Please design the closure for the cable entries of a wall-mounted motor starter. There is one entry at the top and one at the bottom, so we need 40,000 a year.

The starter leaves the factory with both entries closed against dust and water. On site the fitter either takes the closure out by hand and puts in an M32 gland, or pierces it and pushes the cable through. The largest cable is 25 mm across, the most that an M32 gland grips.

The entry is a round hole of 32.3 mm in a flat, powder-coated steel wall 1 mm thick. Measured from the hole's axis, the building's wall is 36 mm away on one side, and the edge of the enclosure's cover passes at 26 mm on the other. The closure goes in from outside, without tools or adhesive. Rooms run from −5 to 40 °C, and some are damp.

Since it must go in and come out by hand, yet seal, the closure is a rubber moulding that snaps into the hole. EPDM stands damp and stays flexible at −5 °C.

A groove 1 mm wide takes the steel wall. Its floor is 33.3 mm across in a 32.3 mm hole, so the rubber is squeezed by 0.5 mm all round. Behind the wall a lip of 37.3 mm holds it in. The lip tapers to 31.3 mm at its tip, which therefore starts into the hole by itself. Outside, a flange of 46 mm covers the hole's edge and stays 3 mm clear of the cover.

The middle is closed by a skin 1.5 mm thick, thin enough to pierce with a knife. It spans 27.3 mm, so a 25 mm cable passes without touching the thick collar around it. If the fitter cuts the opening smaller than the cable, the skin stretches and grips it.

CAD program (FreeCAD, mm):

```python
"""Entry grommet. Its skin is pierced for the cable."""

import FreeCAD as App
import Part
from FreeCAD import Vector

SHEET = 1
ENTRY_HOLE = 32.3
GROMMET_D = 44
GROMMET_H = 10
GROMMET_SQUEEZE = 0.5


def turned(*profile):
    points = [Vector(x, 0, z) for x, z in profile]
    face = Part.Face(Part.makePolygon(points + points[:1]))
    return face.revolve(Vector(0, 0, 0), Vector(0, 0, 1), 360)


r, neck, h = GROMMET_D / 2, ENTRY_HOLE / 2 + GROMMET_SQUEEZE, GROMMET_H
p = turned((0, h - 1.5), (neck - 3, h - 1.5), (neck - 3, -5), (neck - 1, -5), (neck + 2, -2), (neck + 2, -SHEET), (neck, -SHEET),
           (neck, 0), (r + 1, 0), (r + 1, 4), (r, 4), (r, h), (0, h))
top_edges = [e for e in p.Edges
             if e.Length > 1 and isinstance(e.Curve, Part.Circle) and abs(e.CenterOfMass.z - h) < 0.001]
p = p.makeFillet(1, top_edges)

result = p
Part.show(result)
```
